Inside a busbar adapter, this part ties a latch lever to the back of a 2 mm steel plate and must pass 232 N, pulling rearwards at the lever's pivot. Measured in mm back from the plate's front and up from its lower edge, the lever's two rivets have 4 mm shanks, at 13 back, 110.5 up and at 20 back, 63 up; an 8 mm coil spring, 15 long and giving up to 37 N, stands on this part at 14.5 back, 82.2 up and leans 35° above the rearward direction; an M4 earth screw sits 27.5 back, 181 up. The plate offers a slot 2.6 x 8.3, 97 up, and the omega rail's lips, which the plate alone must locate, are 36 to 38 back, with outer edges 99 and 174 up. A busbar stands between the lips, its face 33.5 back. Yearly need: 4,000.

The part is a flat profile with a few folds, so it is laser-cut from 2 mm DC01 and bent. It is zinc-plated after welding, which keeps the weld faces bare until then.

An 8 mm tenon enters the plate's slot and sets the height. Four tabs, 12 to 24 wide, fold flat onto the plate's back for spot welding. The two widest, at 77 and 122 up, stand on either side of the pivot, where the 232 N comes in.

Between the lips the web narrows to a neck whose rear edge is 13 back, well in front of the busbar, and swells to a 7 mm radius round the pivot hole. Its edges stay at least 0.5 clear of the lips, so it cannot upset the plate's seating. A window gives the coil room, and a tang 3 wide in it holds the coil's end. The earth screw's hole is tapped straight in the sheet.

The model, in build123d:

```python
"""Centre web."""

from math import radians, tan
from build123d import *

PLAY = 0.15
HEIGHT = 190
DEPTH = 46
SHEET, BEND_R = 2, 1
RAIL_Z = 97
THREAD = 4
TENON = 8
OMEGA_H = 75
SEAT_Y, HOOK_Z, OMEGA_SPAN, LIP_SLOT = 36, 174, OMEGA_H + 0.5, 2.4
HOOK_L, HOOK_FLARE = 5, 30  # the flare lets the plate tilt
NOSE_Z = HOOK_Z - OMEGA_SPAN
GAP_Y, GAP_Z = 6, (105.5, 163.5)
FLANGE = [  # y, z and radius of each corner
    (0, 0, 0), (SEAT_Y, 0, 2), (SEAT_Y, 70, 10), (DEPTH, 88, 6), (DEPTH, 93, 5),
    (SEAT_Y + LIP_SLOT, NOSE_Z, 1), (SEAT_Y, NOSE_Z, 0.3), (SEAT_Y, GAP_Z[0], 1), (GAP_Y, GAP_Z[0], 1),
    (GAP_Y, GAP_Z[1], 1), (SEAT_Y, GAP_Z[1], 1), (SEAT_Y, HOOK_Z, 0.3), (SEAT_Y + LIP_SLOT, HOOK_Z, 0.3),
    (SEAT_Y + LIP_SLOT + HOOK_L * tan(radians(HOOK_FLARE)), HOOK_Z - HOOK_L, 1),
    (DEPTH, HOOK_Z - HOOK_L, 1), (DEPTH, 182, 2), (19, HEIGHT, 5), (0, HEIGHT, 0)]
WEB_FRONT, WEB_NECK, WEB_RELIEF = 7, 13, 0.5
TABS, TAB_L = ((17.5, 12), (77, 24), (122, 21), (171, 12)), 16  # height and width of each
PIVOT, GUIDE = Vector(13, 110.5), Vector(20, 63)  # y, z: the riveter reaches both through openings in the plate's side flanges
BOSS_R = 7
RIVET_D, RIVET_PLAY = 4, 0.2
SPRING_L = 15
SPRING_D = 8
SPRING_ARM = 24
SPRING_LEAN = 35
TANG = 3
SPRING_TOP = Pos(PIVOT) * Rot(Z=SPRING_LEAN) * Pos(0, -SPRING_ARM)
SPRING_FOOT = SPRING_TOP * Pos(-SPRING_L, 0)
EARTH_SCREW = Vector(27.5, 181)


def strip(points, radius, thickness):
    """The section of a bent strip, from its middle line and inside radius."""
    with BuildSketch(mode=Mode.PRIVATE) as section:
        with BuildLine():
            FilletPolyline(points, radius=radius + thickness / 2)
        trace(line_width=thickness)
    return section.sketch


def rounded_outline(corners):
    with BuildSketch(mode=Mode.PRIVATE) as outline:
        with BuildLine():
            FilletPolyline([corner[:2] for corner in corners], radius=[corner[2] for corner in corners], close=True)
        make_face()
    return outline.sketch


def web_outline():
    """Shaped like the plate's two side flanges, but relieved round the omega rail's lips, with a tenon and a window for the latch spring"""
    with BuildSketch() as outline:
        add(rounded_outline(FLANGE))
        Rectangle(WEB_NECK, GAP_Z[1], align=Align.MIN)
        with Locations(PIVOT):
            Circle(BOSS_R)
        Rectangle(WEB_FRONT, HEIGHT, align=Align.MIN, mode=Mode.SUBTRACT)
        with Locations((PLAY, RAIL_Z)):
            Rectangle(WEB_FRONT, TENON, align=(Align.MIN, Align.CENTER))
        with Locations((SEAT_Y + LIP_SLOT / 2, HOOK_Z - OMEGA_SPAN / 2)):
            RectangleRounded(LIP_SLOT + 2 * WEB_RELIEF, OMEGA_SPAN + 2 * WEB_RELIEF, WEB_RELIEF, mode=Mode.SUBTRACT)
        with Locations(SPRING_FOOT):
            RectangleRounded(SPRING_L + 2 * TANG, SPRING_D + 3, 1, align=(Align.MIN, Align.CENTER), mode=Mode.SUBTRACT)
            RectangleRounded(2 * TANG, TANG, 1)
        with Locations(PIVOT, GUIDE):
            Circle((RIVET_D + RIVET_PLAY) / 2, mode=Mode.SUBTRACT)
    return outline.sketch


mid = SHEET / 2
with BuildPart() as web:
    extrude(Plane.YZ * web_outline(), SHEET)
    # Tabs, spot-welded to the plate
    for z, width in TABS:
        with BuildSketch(Plane.XY.offset(z)):
            add(strip([(mid, WEB_FRONT), (mid, SHEET + mid), (TAB_L, SHEET + mid)], BEND_R, SHEET))
        extrude(amount=width / 2, both=True)
    with Locations(Plane.YZ * Pos(EARTH_SCREW)):
        Hole(THREAD / 2)

result = web.part
```
